When a toy car opens into a robot, its right front fender swings out as an arm and shows a fist on its inner face. The fist grips nothing and sees only handling. Take the fender's inner plate as datum, with its screw axis as origin. A 4.5 mm boss for a 2.2 mm tapping screw, with a head 4.2 mm across, stands 3.4 mm proud there. A rib 1.4 mm thick and 2.5 mm proud stands 12.5 mm forward, from 5.1 below to 6.6 mm above the screw. The wheel's axle block lies below, its top 5.9 mm under the screw, from 5.1 mm forward to 1.1 mm rearward. With the arm shut, the chest frame comes within 8.7 mm of the plate, and the grille starts 22.6 mm forward. A horn on the robot's torso then lies under the hand, 13 to 19 mm forward: its top is 7.4 mm under the screw, and it comes within 3.4 mm of the plate. From 4.5 mm forward of the screw rearward, the torso's side comes within 7.1 mm of the plate, up to 1.0 mm above the screw. A knob on it, 13.6 to 19.6 mm rearward, is as high as the horn and comes within 3.2 mm of the plate. We need 200,000 a year.

One screw has to hold the fist, so something else must stop it turning. The fist is a hollow ABS shell with 1.5 mm walls, and its hollow hand drops over the rib with a few tenths of play at each end.

Hand, forearm and cuff are three blocks of different height. The fingers reach 8.0 mm from the plate, 0.7 mm short of the chest frame. The underside steps up over the axle block and clears it by about 0.2 mm. Ahead of the block the hand reaches lower, and clears the torso's horn by about 0.5 mm. Behind the fingers the relief reaches only 6.8 mm from the plate, at least 0.3 mm short of the torso's side, and the cuff clears the knob by over 1 mm.

The screw sits in a 4.7 mm well with a 1.2 mm floor that bears on the boss, so its head stays below the level of the fingers. Fingers, thumb and cuff ribs all face away from the plate and taper that way. A simple two-part mould can therefore form the relief on one side and the hollow on the other, with no slides.

The part in build123d (millimetres):

```python
"""Right fist, drawn as the left one and then mirrored.

It lies in the car's coordinates: z up, the nose toward -y, the right side at -x.
The fender's inner plate is at x = -33.6, and the screw's axis at y = -151, z = 30.5.
"""

import math
from functools import cache
from build123d import *

WALL = 1.5
DRAFT = 0.7
SHORT_WALL = 3
SCREW_FREE = 2.5
PLATE_X = 33.6
FIST_SCREW = (-151, 30.5)
FIST_SEAT = 30.2


def polar(origin, radius, angle):
    return origin[0] + radius * math.cos(math.radians(angle)), origin[1] + radius * math.sin(math.radians(angle))


def bearing(a, b):
    return math.degrees(math.atan2(b[1] - a[1], b[0] - a[0])) % 360


def corners(points):
    """Each corner, anticlockwise, with its radius and the ways in and out."""
    if sum(a[0] * b[1] - a[1] * b[0] for a, b in zip(points, [*points[1:], points[0]])) < 0:
        points = points[::-1]
    spots = [Vector(p[0], p[1]) for p in points]
    return [(p, (*points[k], 0)[2], (p - spots[k - 1]).normalized(), (spots[(k + 1) % len(spots)] - p).normalized()) for k, p in enumerate(spots)]


def inset(points, by):
    """The outline moved inward."""
    moved = []
    for p, radius, come, go in corners(points):
        spot = p + Vector(0, 0, 1).cross(come + go) * (by / (1 + come.dot(go)))
        moved.append((spot.X, spot.Y, radius and max(radius - math.copysign(1, come.cross(go).Z) * by, 0.5)))
    return moved


def poly(points):
    arcs = []
    for p, radius, come, go in corners(points):
        reach = radius * math.tan(math.radians(come.get_angle(go)) / 2)
        arcs.append((p - come * reach, come, p + go * reach))
    edges = []
    for (start, way, end), (following, _, _) in zip(arcs, arcs[1:] + arcs[:1]):
        if (end - start).length > 1e-6:
            edges.append(Edge.make_tangent_arc(start, way, end))
        if (following - end).length > 1e-6:
            edges.append(Edge.make_line(end, following))
    return Face(Wire(edges))


def box(u0, u1, v0, v1, radius=0):
    return [(u0, v0, radius), (u1, v0, radius), (u1, v1, radius), (u0, v1, radius)]


def rect(u0, u1, v0, v1, radius=0):
    return poly(box(u0, u1, v0, v1, radius))


def disc(centre, diameter):
    return Face(Wire.make_circle(diameter / 2, Plane((*centre[:2], 0))))


def bar(a, b, width):
    """A strip from a to b with round ends."""
    way, half = bearing(a, b), width / 2
    return poly([(*polar(polar(end, half, way + out), half, way + out + across), half) for end, out in ((b, 0), (a, 180)) for across in (-90, 90)])


def sketch_plane(across, at):
    return Plane.XZ.offset(-at) if across == "y" else {"x": Plane.YZ, "z": Plane.XY}[across].offset(at) if isinstance(across, str) else across.offset(at)


def prisms(across, start, end, *sketches, taper=None):
    """The sketches extruded; they narrow toward the end by the draft."""
    base = sketch_plane(across, start)
    run = sketch_plane(across, end).origin - base.origin
    taper = DRAFT * (run.length > SHORT_WALL + 1e-6) if taper is None else taper
    solids = [Solid.extrude(base * sketch, run) for sketch in sketches]
    walls = lambda solid: [f for f in solid.faces() if abs(f.normal_at().dot(base.z_dir)) < 0.5]
    return [s.draft(walls(s), Plane(base.origin, z_dir=run), taper) for s in solids] if taper else solids


def pad(across, start, end, *sketches, taper=None, mode=Mode.ADD):
    add(prisms(across, start, end, *sketches, taper=taper), mode=mode)


def pocket(across, start, end, *sketches, taper=None):
    add(prisms(across, start, end, *sketches, taper=taper), mode=Mode.SUBTRACT)


def bore(across, start, end, *sketches):
    pocket(across, start, end, *sketches, taper=0)


@cache
def fist_skin(depth):
    with BuildPart() as skin:
        for top, outline in ((26.6, box(-169.8, -156.4, 23.4, 39.1, 2.2)), (27.8, [(-162, 24.9), (-141, 24.7), (-141, 35.6), (-151, 37.2), (-162, 35.8)]), (29.2, [(-146, 24.2), (-132.4, 24.2), (-132.4, 34.2), (-146, 35)])):
            pad("x", PLATE_X + depth, top + depth, poly(inset(outline, depth)), taper=4)
    return skin.part


@cache
def make_left_fist():
    with BuildPart() as fist:
        add(fist_skin(0))
        pad("x", 27, 25.6, *(rect(-168.6, -163.4, z, z + 3, 0.7) for z in (24.6, 28, 31.4, 34.8)), rect(-162.2, -157.6, 32, 37.8, 1.2), taper=10)  # fingers and thumb
        pad("x", 28.4, 26.8, rect(-155, -142.2, 25.4, 27.6, 0.6), rect(-147.4, -142.2, 29, 34.6, 0.8), taper=14)
        pocket("x", 26.8, 27.3, *(rect(y, y + 0.7, 25, 28) for y in (-153.6, -152.2, -150.8)))
        pad("x", 29.6, 28.4, *(bar((-139, z), (-135, z), 1.8) for z in (27.4, 31)), taper=12)
        add(fist_skin(WALL), mode=Mode.SUBTRACT)
        pad("x", 28.6, FIST_SEAT, disc(FIST_SCREW, 7))
        pocket("x", 26, FIST_SEAT - 1.2, disc(FIST_SCREW, 4.7))
        bore("x", 26, 34, disc(FIST_SCREW, SCREW_FREE))
    return fist.part


left = make_left_fist()

with BuildPart() as right:
    add(left.mirror(Plane.YZ))

result = right.part
```
